The drive of a small carrier hangs inside its side frame: a worm gearbox with the motor flanged to it. This part carries the gearbox.

- Two top rails of 30 mm square tube run lengthwise, 175 mm apart inside.
- The gearbox foot faces up and measures 144 mm lengthwise by 112 mm across. It has four plain 11 mm holes on 120 x 90 mm, for M10 through bolts.
- The foot's face lies 25 mm below the top of the rails.
- An electrics box covers the rails, so bolt heads and washers, 8.4 mm high together, must stay below their top.
- Worst load: one wheel pulling alone puts 3.6 kN on each bolt, and two bolts on one side may pull together.
- Keep it light.
- 600 a year; open to spray from below.

I set a flat plate between the rails instead of across their tops, so the bolt heads stay clear of the box. With 6 mm of plate and 8.4 mm of washer and head on it, about 11 mm remains below the rails' top.

It is 175 mm wide to meet both rails and 150 mm long, welded along each. The gearbox foot stiffens the middle, but as the bolts pull, the plate parts from the foot's edge. So it bends from the bolts to the rail, over 87.5 - 45 = 42.5 mm. Two bolts pulling together give 2 x 3,600 x 42.5 = 306,000 N mm with the welded edge taken as a hinge. The window begins only 5 mm inside the bolts' line, and its free edge can't pass this moment on. So only the plate beside it counts, less the holes: 150 - 84 - 2 x 11 = 44 mm. The stress there is 306,000 / (44 x 6² / 6) = 1,160 MPa. Even fully yielded, S355 at 355 MPa bears only 44 x 6² / 4 x 355 = 141,000 N mm, less than half the load. The rails' thin walls hold the welded edge a little, but I don't count on that. As drawn, the plate is too weak for the worst load.

It must be 8 mm thick and have no window. Then 150 - 2 x 11 = 128 mm of plate bears the moment across the holes, at 306,000 / (128 x 8² / 6) = 224 MPa. Mild steel yields at 235 MPa, which leaves next to nothing. That calls for S355, not mild steel. The plate gets 0.7 kg heavier, the bolts must be M10 x 40, and 8.6 mm still remains over their heads.

The 84 x 80 mm window lies wholly over the foot. It saves 0.3 kg, but takes away plate that the bolts' pull needs, so it must go. Its corners have 15 mm radii. Outline, window and the four 11 mm holes are laser cut in one go.

The model, in FreeCAD:

```python
"""Gearbox plate."""

import FreeCAD as App
import Part
from FreeCAD import Vector

CLEAR = {3: 3.4, 4: 4.5, 6: 6.6, 8: 9, 10: 11, 12: 13, 35: 35.5}  # clearance holes
UNIT_W = 235
TUBE = 30
FACE_V = UNIT_W / 2
WEB_V = FACE_V - TUBE
PLATE_T = 6
GEAR_BOLTS = (120, 90)
GEAR_BOLT = 10
GEAR_PLATE, GEAR_WINDOW = (150, 2 * WEB_V), (84, 80)  # welded between the top rails, above and below


def rounded_block(length, width, radius):
    """Block of plate thickness, centred on the origin in XY, with rounded corners."""
    block = Part.makeBox(length, width, PLATE_T, Vector(-length / 2, -width / 2, 0))
    corners = [e for e in block.Edges if abs(e.CenterOfMass.z - PLATE_T / 2) < 1e-6]
    return block.makeFillet(radius, corners)


plate = rounded_block(*GEAR_PLATE, 3)
plate = plate.cut(rounded_block(*GEAR_WINDOW, 15))
for x in (-GEAR_BOLTS[0] / 2, GEAR_BOLTS[0] / 2):
    for y in (-GEAR_BOLTS[1] / 2, GEAR_BOLTS[1] / 2):
        plate = plate.cut(Part.makeCylinder(CLEAR[GEAR_BOLT] / 2, PLATE_T, Vector(x, y, 0)))

result = plate
Part.show(result)
```
